Design the moving screw of a micrometer head that pushes a stage's hardened flat arm with up to 20 N and feeds 0.5 mm a turn. With the arm at mid-travel, and distances taken from its face along the axis, the fixed stem has a 4.5 mm guide bore from 13.3 to 19.8 mm and an M6 × 0.5 thread from 20.8 to 46.3 mm; the thimble's hub has a 1:5 taper bore, 5.2 mm wide at 52.8 mm and narrowing to 4.3 mm at 57.3 mm, and an M3 screw with a 5 mm stud bears on the hub's outer end. The screw works 6.5 mm either way and must keep ten turns engaged when backed out 13 mm; the thimble must be resettable to zero at any angle. It runs oiled in room air, and we build 500 heads a year.

Wear at the tip and in the thread would show directly in the reading, so the spindle is 420 stainless: turned and threaded, hardened to 52 HRC, then ground.

- **Tip:** domed to a 3.5 mm radius, so it touches near the axis. A flat end on a slightly tilted arm would ride on its rim. At 20 N the contact sees (6 × 20 × 110,000²/3.5²)^⅓/π = 1,560 MPa, which soft stainless would not stand.
- **Shank:** 4.47 mm, for 0.03 mm of play in the guide bore.
- **Thread:** 24 mm long. At mid-travel 18 mm is engaged, so 13 mm further out leaves 5 mm, which is ten turns.
- **Cone:** 1:5, to centre the thimble and grip it at any angle. The spindle ends 0.5 mm inside the hub, so the end screw pulls the thimble tight instead of bottoming on the spindle.
- **M3 hole:** 6 mm of thread, in an end left soft.

CAD program (FreeCAD, mm):

```python
"""Spindle. z runs along the axis toward the thimble; the arm's face, from which the brief measures, is at z = -22.8."""

import math

import FreeCAD as App
import Part
from FreeCAD import Vector

PITCH = {1.6: 0.35, 2: 0.4, 2.5: 0.45, 3: 0.5, 6: 1}  # ISO metric coarse
FINE = 0.5  # pitch of the feed thread
TRAVEL = 6.5
ARM_Y = 0.3
BLOCK_Y = -46.5
BLOCK_L = 30
LUG_T = 6
MIC_Y = BLOCK_Y + BLOCK_L - LUG_T
PLAY = 0.03
TAIL_END = 23.5
SPINDLE_D, TIP_AT, TIP_RISE = 4.5, MIC_Y - ARM_Y, 0.8
FEED_THREAD = 6
FEED_THREAD_AT = 5.5
END_THREAD = 6
THIMBLE_END = 34.5
HUB_AT, HUB_BORE, HUB_TAPER = TAIL_END + TRAVEL, 5.2, 1 / 5  # freed from this cone, the thimble is turned to zero
TAPER_AT, SPINDLE_END = HUB_AT - 0.5, THIMBLE_END - 0.5


def drill_depth(d, thread):
    return thread + 1.6 * PITCH[d]


def tapped(d, thread):
    """A blind tapped hole with the tap drill's run-out."""
    down = Vector(0, 0, -1)
    hole = Part.makeCylinder(d / 2, thread, Vector(0, 0, 0), down)
    drill = Part.makeCylinder((d - PITCH[d]) / 2, drill_depth(d, thread), Vector(0, 0, 0), down)
    return hole.fuse(drill).removeSplitter()


def hub_radius(z):
    return (HUB_BORE - HUB_TAPER * (z - HUB_AT)) / 2


r = (SPINDLE_D - PLAY) / 2
tip_r = (r**2 + TIP_RISE**2) / (2 * TIP_RISE)
half = math.asin(r / tip_r) / 2
tip = Part.Arc(
    Vector(0, 0, TIP_AT),
    Vector(tip_r * math.sin(half), 0, TIP_AT + tip_r * (1 - math.cos(half))),
    Vector(r, 0, TIP_AT + TIP_RISE),
).toShape()
outline = Part.makePolygon([
    Vector(r, 0, TIP_AT + TIP_RISE),
    Vector(r, 0, FEED_THREAD_AT - FINE),
    Vector(FEED_THREAD / 2, 0, FEED_THREAD_AT),
    Vector(FEED_THREAD / 2, 0, TAPER_AT),
    Vector(hub_radius(TAPER_AT), 0, TAPER_AT),
    Vector(hub_radius(SPINDLE_END), 0, SPINDLE_END),
    Vector(0, 0, SPINDLE_END),
    Vector(0, 0, TIP_AT),
])
profile = Part.Face(Part.Wire([tip] + outline.Edges))
spindle = profile.revolve(Vector(0, 0, 0), Vector(0, 0, 1), 360)
spindle = spindle.cut(tapped(3, END_THREAD).translated(Vector(0, 0, SPINDLE_END)))

result = spindle
Part.show(result)
```
